- Passes a closing spring's force to a valve plate and limits how far the plate opens.
- Datum: the plate's back face, z = 0, measured towards the cylinder.
- Plate hub: 10 mm across, reaching z = 11. Beyond it runs a 7.98 mm stem.
- Snap ring on the stem: 8.8 mm across, 0.8 mm wire, centred at z = 13.2. With the plate removed, it must hold sleeve and spring on.
- Spring: bore 14, outside 19.8; its end sits at z = 1 and pushes with 271 to 416 N.
- Bellows round it: 21 mm inside.
- Fixed guide: end face at z = 26.2, from 10.6 to 12.8 mm across. Travel must end there after 9 mm, with up to 930 N.
- Dry air at atmospheric pressure; one per valve, 5,000 valves a year.

The travel fixes the length: 26.2 − 9 = 17.2 mm. The loads are modest. On the guide's 40 mm² end face, 930 N gives 23 MPa, so 6061-T6 turned from bar is enough and adds little moving mass.

The outside is 13.6 mm, 0.2 clear of the spring all round, and narrows to 12.8 over the last 4 mm so that the coils slide over the end without catching. A flange 19.8 mm across takes the spring. It is only 1 mm thick because the plate backs it.

Inside, a 10.1 mm socket 13 mm deep fits over the hub, with its mouth chamfered 0.4 mm. It ends in a 45° cone down to the 8.1 mm stem bore. In use the cone stays clear of the snap ring. With the plate off, the sleeve rises about 0.3 mm, and the cone closes round the ring and keeps it in its groove.

The part in FreeCAD (millimetres):

```python
"""Stop sleeve. Here z = 0 is the end that meets the guide, and z runs towards the plate, whose back face is at z = 17.2; the brief measures from there the other way."""

import FreeCAD as App
import Part
from FreeCAD import Vector

EDGE = 0.4
COVER_H, CYL_H, BODY_H = 13, 26.5, 47
STROKE = 9
MOUTH = -22
TOP = MOUTH + BODY_H
SEAT = TOP - 3
RECESS_H = 2
GUIDE_D = 13.6
GUIDE_TIP_D = 12.8
GUIDE_TAPER_L = 4
GUIDE_TOP = 40
LIP_T = 0.3
LIP_GROOVE_W = 1
LIP_H = LIP_GROOVE_W + LIP_T
BONNET_T = RECESS_H + 0.2
PLAY = 0.1
PLATE_T = 3.2
HUB_D = 10
SLEEVE_D, SLEEVE_BORE, SLEEVE_FLANGE_D, SLEEVE_FLANGE_T = GUIDE_D, 8.1, 19.8, 1
SLEEVE_SOCKET_D, SLEEVE_SOCKET_L = HUB_D + PLAY, 13  # with the plate off, its cone rises 0.3 onto the snap ring and keeps the spring in
Z_BONNET = COVER_H + CYL_H - RECESS_H
Z_PORT = Z_BONNET + BONNET_T - MOUTH
Z_SEAT = Z_PORT + SEAT
Z_SLEEVE = COVER_H + GUIDE_TOP + STROKE
SLEEVE_L = Z_SEAT - PLATE_T - LIP_H - Z_SLEEVE
SLEEVE = [(GUIDE_TIP_D / 2, 0), (SLEEVE_D / 2, GUIDE_TAPER_L), (SLEEVE_D / 2, SLEEVE_L - SLEEVE_FLANGE_T),
          (SLEEVE_FLANGE_D / 2, SLEEVE_L - SLEEVE_FLANGE_T), (SLEEVE_FLANGE_D / 2, SLEEVE_L)]
SLEEVE_SOCKET = [(SLEEVE_SOCKET_D / 2 + EDGE, SLEEVE_L), (SLEEVE_SOCKET_D / 2, SLEEVE_L - EDGE), (SLEEVE_SOCKET_D / 2, SLEEVE_L - SLEEVE_SOCKET_L),
                 (SLEEVE_BORE / 2, SLEEVE_L - SLEEVE_SOCKET_L - (SLEEVE_SOCKET_D - SLEEVE_BORE) / 2)]

contour = SLEEVE + SLEEVE_SOCKET + [(SLEEVE_BORE / 2, 0)]
points = [Vector(r, 0, z) for r, z in contour]
profile = Part.Face(Part.makePolygon(points + points[:1]))
sleeve = profile.revolve(Vector(0, 0, 0), Vector(0, 0, 1), 360)

result = sleeve
Part.show(result)
```
